This upright stands inside the robot's far side bar and carries a sprung motor arm, the rear motor and half the roof. Datum: the arm's pivot; x to the tail, z up, mm.

- Pivot: flanged bearing, 10 outside.
- Bar, top at −7: 3 mm dowels at (−51.5, −11.5) and (16.5, −11.5); M3 at (−46.5, −24), (−10.5, −20), (16.5, −20).
- Arm's 5 mm pin: passes through at (−47, 4.5), swings 2° down and 8° up, and stops there.
- Ties: 4 mm at (−50.5, 31), 6.3 mm at (−4.1, 30.3).
- Roof tray, underside at 41: M3 at (−36, 36), (52, 34).
- Rear motor's cup: 28 mm barrel at (36.7, −11), three M3 screws from outside, 20 mm out, at the top and 45° either side. Its lead crosses inward above it.

The roof brings 50 N. The tail cover starts at x 140. Ten a year.

Nearly everything here is a hole in one plane, so it is a laser-cut plate of 6061, 3 mm thick, with the bearing and one dowel seat reamed.

The rear dowel's hole, 3.02 mm, places the plate. The front dowel sits in a milled slot of 4 x 3.04 mm, which stops rotation but forgives scatter in the dowels' distance.

The arm's pin passes an arc slot 6 mm wide. It floats there with 0.5 mm round it, and the slot's ends are the arm's stops. The motor's cup slides through a 28.2 mm hole. Its screws go into clinch nuts on the inside, so no hand has to hold a nut behind the plate. Once a key from inside has slackened the set screw of the gear on its shaft, the motor comes out from outside.

Two screws to the bar are countersunk from the inner face. A 40 x 20 mm window lets the rear motor's lead through, and one of 29 x 44 mm saves about 10 g. Toward the tail the plate runs on to x 126.

CAD program (CadQuery, mm):

```python
"""Far upright, lying flat with the face against the bar at z = 0. x runs to the tail and the robot's z along y; the arm's pivot, the brief's datum, is at (108, 95)."""

import math
import cadquery as cq


def toward(start, length, angle):
    return start[0] + length * math.cos(math.radians(angle)), start[1] + length * math.sin(math.radians(angle))


CLEAR = {3: 3.4, 4: 4.5}
SOCKET_HEAD = {3: 6.72, 4: 8}  # ISO 10642 M3 and DIN 7991 M4
CLINCH_HOLE = 4.2  # M3 self-clinching nut
EDGE = 0.3  # lead-in chamfer
SEAT_FIT = 0.01
LARGE_BEARING = (5, 10, 11.6, 4, 0.8)
SIDES = (-1, 1)
DOWELS = [(x, 83.5) for x in (56.5, 124.5)]
DOWEL = (3, 8)
DOWEL_SLOT = (4, DOWEL[0] + 0.04)  # length and width: the rear dowel places an upright, and the front one, in this slot, only keeps it from turning
UPRIGHT_SCREW = (61.5, 71)
PLATE_Z = (10, 65.5)
HINGES = [(x, PLATE_Z[1]) for x in (32, 111)]
HINGE_PITCH = (27, 19)
REAR_HINGE_X = [HINGES[1][0] + s * HINGE_PITCH[0] / 2 for s in SIDES]
HINGE_HIGH = PLATE_Z[1] + HINGE_PITCH[1] / 2
ROW_X, ROW_Z, ROW_PITCH = 34.7, 39, 27.5
REAR_DRUM = (ROW_X + 4 * ROW_PITCH, ROW_Z)
DRIVE_MODULE = 1.5
DRIVE_TEETH = 32
DRUM_TEETH = 28
DRIVE_D = DRIVE_MODULE * DRIVE_TEETH
DRUM_D = DRIVE_MODULE * DRUM_TEETH
UPRIGHT_T, UPRIGHT_X, UPRIGHT_Z = 3, (51.5, 165), (67, 136)
WING_X, WING_Z = 234, 74  # the far upright runs on toward the tail
FAR_WINDOWS = [(83, 102, 29, 44), (135, 119, 40, 20)]  # middle and size
TIE_AT = (57.5, 126)
PIVOT, PIN, ARM_SWING = (108, 95), (61, 99.5), (-2, 8)
PIN_D = 5
REAR_MOTOR_AT = (REAR_DRUM[0], REAR_DRUM[1] + (DRIVE_D + DRUM_D) / 2)
CUP_D = 28
ARCH_BOLTS = 40
ARCH_SCREWS = (-45, 0, 45)
SHOCK_L = 50
SHOCK_ANGLE = 31
SHOCK_TOP = toward(PIN, SHOCK_L, SHOCK_ANGLE)
TRAY_SCREWS = [(72, 131), (160, 129)]
SHOCK_TIE_PILOT = 6.5


def on_top(plate):
    """The plate's upper face, with the part's own x and y."""
    return plate.faces(">Z").workplane(origin=(0, 0, 0))


def seat(plate, place, d):
    """A reamed seat with a lead-in on both faces."""
    return (
        on_top(plate)
        .pushPoints([place])
        .hole(d)
        .edges("%CIRCLE")
        .filter(lambda e: abs(e.radius() - d / 2) < 1e-4)
        .chamfer(EDGE)
    )


def arm_slot():
    reach, play = math.dist(PIVOT, PIN), 0.5
    rest, end = math.degrees(math.atan2(PIN[1] - PIVOT[1], PIN[0] - PIVOT[0])), math.degrees(play / reach)
    first, last = rest - (ARM_SWING[0] + end), rest - (ARM_SWING[1] - end)
    middle = (first + last) / 2
    r = PIN_D / 2 + play
    return (
        cq.Workplane("XY")
        .moveTo(*toward(PIVOT, reach + r, first))
        .threePointArc(toward(PIVOT, reach + r, middle), toward(PIVOT, reach + r, last))
        .threePointArc(toward(toward(PIVOT, reach, last), r, last - 90), toward(PIVOT, reach - r, last))
        .threePointArc(toward(PIVOT, reach - r, middle), toward(PIVOT, reach - r, first))
        .threePointArc(toward(toward(PIVOT, reach, first), r, first + 90), toward(PIVOT, reach + r, first))
        .close()
        .extrude(UPRIGHT_T)
    )


def rear_cup_screws():
    return [toward(REAR_MOTOR_AT, ARCH_BOLTS / 2, 90 + angle) for angle in ARCH_SCREWS]


(x0, x1), (z0, z1) = UPRIGHT_X, UPRIGHT_Z
outline = [(x0, z0), (x1, z0), (x1, WING_Z), (WING_X, WING_Z), (WING_X, z1), (x0, z1)]
holes = [
    ([TIE_AT], CLEAR[4]),
    ([SHOCK_TOP], SHOCK_TIE_PILOT),
    ([*TRAY_SCREWS, UPRIGHT_SCREW], CLEAR[3]),
    ([REAR_MOTOR_AT], CUP_D + 0.2),
    (rear_cup_screws(), CLINCH_HOLE),
]

plate = cq.Workplane("XY").polyline(outline).close().extrude(UPRIGHT_T).edges("|Z").fillet(2.5)
for places, d in holes:
    plate = on_top(plate).pushPoints(places).hole(d)
for x, z, w, h in FAR_WINDOWS:
    window = cq.Workplane("XY").box(w, h, UPRIGHT_T, centered=(True, True, False)).edges("|Z").fillet(5)
    plate = plate.cut(window.translate((x, z, 0)))
plate = plate.cut(arm_slot())  # its ends stop the arm; at work the pin floats

plate = on_top(plate).pushPoints([DOWELS[0]]).slot2D(*DOWEL_SLOT).cutThruAll()
x, z = DOWELS[0]
around_slot = cq.selectors.BoxSelector((x - 3, z - 3, -1), (x + 3, z + 3, 1))
plate = plate.faces("<Z").edges(around_slot).chamfer(EDGE)  # lead-in toward the bar

plate = seat(plate, PIVOT, LARGE_BEARING[1] - SEAT_FIT)
plate = seat(plate, DOWELS[1], DOWEL[0] + 0.02)
plate = on_top(plate).pushPoints([(x, HINGE_HIGH) for x in REAR_HINGE_X]).cskHole(CLEAR[3], SOCKET_HEAD[3], 90)

result = plate
```
